Six identical supports carry the top of a delivery robot's base above its chassis plate. Please design the support.

The chassis plate's top face is the datum. It is 3 mm thick, with 6.6 mm holes for M6 screws from below. The underside of the upper steel ring is 241.8 mm above it. That ring is also 3 mm thick, countersunk for M4 screws, whose heads must lie flush under the deck's removable hatch.

Shell, frame, trays and 30 kg of dishes weigh about 500 N together; assume that one support may have to take all of it. At the tightest place a circuit board's edge is 10 mm from the support's axis. The space is dry and indoors. We need 1,800 a year.

Length and squareness matter more than strength here, because six supports share one ring. I turn each from 16 mm 6061-T6 bar, faced to 241.8 mm and tapped at both ends. It needs no coating in a dry base.

The 16 mm diameter leaves 2 mm to the circuit board and 5 mm of metal round the M6 thread. At that tapped end the area is about 173 mm², so 500 N gives only 3 N/mm².

The foot has M6, 16 mm deep, for a firm hold on the chassis. The top has M4, 12 mm deep, because a 3 mm ring can sink an M4 head completely. Both ends have 0.5 mm chamfers, so no burr keeps them from seating.

CAD program (FreeCAD, mm):

```python
"""Post."""

import FreeCAD as App
import Part
from FreeCAD import Vector
from math import radians, tan

SKIN = 1.2
PLATE = 3
PITCH = {3: 0.5, 4: 0.7, 5: 0.8, 6: 1, 8: 1.25}
BASE_Z, DECK_Z = 110, 359
FLOOR_Z = BASE_Z + PLATE  # top of the chassis plate
RING_Z = DECK_Z - SKIN - PLATE  # underside of the top ring
POST_D, POST_H = 16, RING_Z - FLOOR_Z
POST_THREADS = ((6, 16), (4, 12))  # size and depth, at the foot and at the top


def tapped_hole(d, depth, point, direction):
    """Blind thread from the point along the direction; the tap drill goes three pitches deeper and ends in its point."""
    core = (d - PITCH[d]) / 2
    end = depth + 3 * PITCH[d]
    thread = Part.makeCylinder(d / 2, depth, point, direction)
    drill = Part.makeCylinder(core, end - depth, point + direction * depth, direction)
    tip = Part.makeCone(core, 0, core * tan(radians(31)), point + direction * end, direction)
    return thread.multiFuse([drill, tip])


def make_post():
    post = Part.makeCylinder(POST_D / 2, POST_H)
    post = post.makeChamfer(0.5, [e for e in post.Edges if isinstance(e.Curve, Part.Circle)])
    post = post.cut(tapped_hole(*POST_THREADS[0], Vector(0, 0, 0), Vector(0, 0, 1)))
    post = post.cut(tapped_hole(*POST_THREADS[1], Vector(0, 0, POST_H), Vector(0, 0, -1)))
    return post.removeSplitter()


result = make_post()
Part.show(result)
```
